Beside the air plenum of a clean bench, each side wall is hollow. We need the outer skin of that stretch, which also forms the rear reveal of the side window.

- Height: 455 mm, from a steel sill tube to the underside of the head's side panel.
- Depth: 130 mm, from the window opening back to a 30 mm square steel post. The outer face is flush with post and sill.
- The wall's inner skin is a flat steel sheet with its back 28.8 mm inside that outer face. The hollow must be closed toward the window.
- The window's inner steel rim and its rear bead join the reveal, so it must be flat and square to the outer face.
- Liquid from the head above must run through the hollow to a drain in the sill.
- Load: hands leaning on it while the bench is rolled.
- Quantity: 2,000 a year.

Two faces are asked for, an outer skin and a window reveal, and they meet at a right angle. I make them as one angle with a single bend. The visible corner then comes round and closed from the press brake, with no weld to grind.

The wide leg is 130 mm and reaches the post. The narrow one is 28.8 mm and stops against the inner skin, which closes the hollow toward the window. Both ends stay open, so liquid from the head falls straight through to the sill's drain, and the part needs no holes.

It is 1.2 mm DC01, laser cut and bent at an inside radius of one thickness. Steel can be welded to the post, sill and inner skin and powder-coated with them. Those welds support the long edges, so the sheet needs no further stiffening. The angle has no left or right: turned end for end it fits the other wall.

CAD program (OpenSCAD, mm):

```openscad
// Plenum side, drawn lying down: its height runs along x, centred on the origin.
// y = 0 is the outer face, with y pointing into the wall; z = 0 is the window reveal, with z pointing back to the post.

$fn = 96;

TUBE = 30;
T = 1.2;
M = T / 2;
DEPTH = 680;
STAND_H = 555;
Z_STAND = 110;
CABINET_H = 860;
HEAD_H = 375;
Z_BASE = Z_STAND + STAND_H;
Z_SILL = Z_BASE + TUBE;
Z_TOP = Z_BASE + CABINET_H;
Z_HEAD = Z_TOP - HEAD_H;
Y_JAMB = 520;
PLENUM_SECTION = [TUBE - T, DEPTH - TUBE - Y_JAMB];  // flange width, web height
length = Z_HEAD - Z_SILL;
bend_r = 1.5 * T;  // at mid-thickness

// Points of a quarter bend of radius r, from angle a to angle b
function bend(r, a, b) =
    let (c = M + bend_r, n = $fn / 4)
    [for (i = [0:n]) let (w = a + (b - a) * i / n) [c + r * cos(w), c + r * sin(w)]];

// Sheet of thickness T folded into an L, outer faces on the axes
module folded_section(size) {
    polygon(concat(
        [[size.x, 0], [size.x, T]],
        bend(bend_r - M, 270, 180),
        [[T, size.y], [0, size.y]],
        bend(bend_r + M, 180, 270)
    ));
}

rotate([90, 0, 90])
    linear_extrude(height = length, center = true)
        folded_section(PLENUM_SECTION);
```
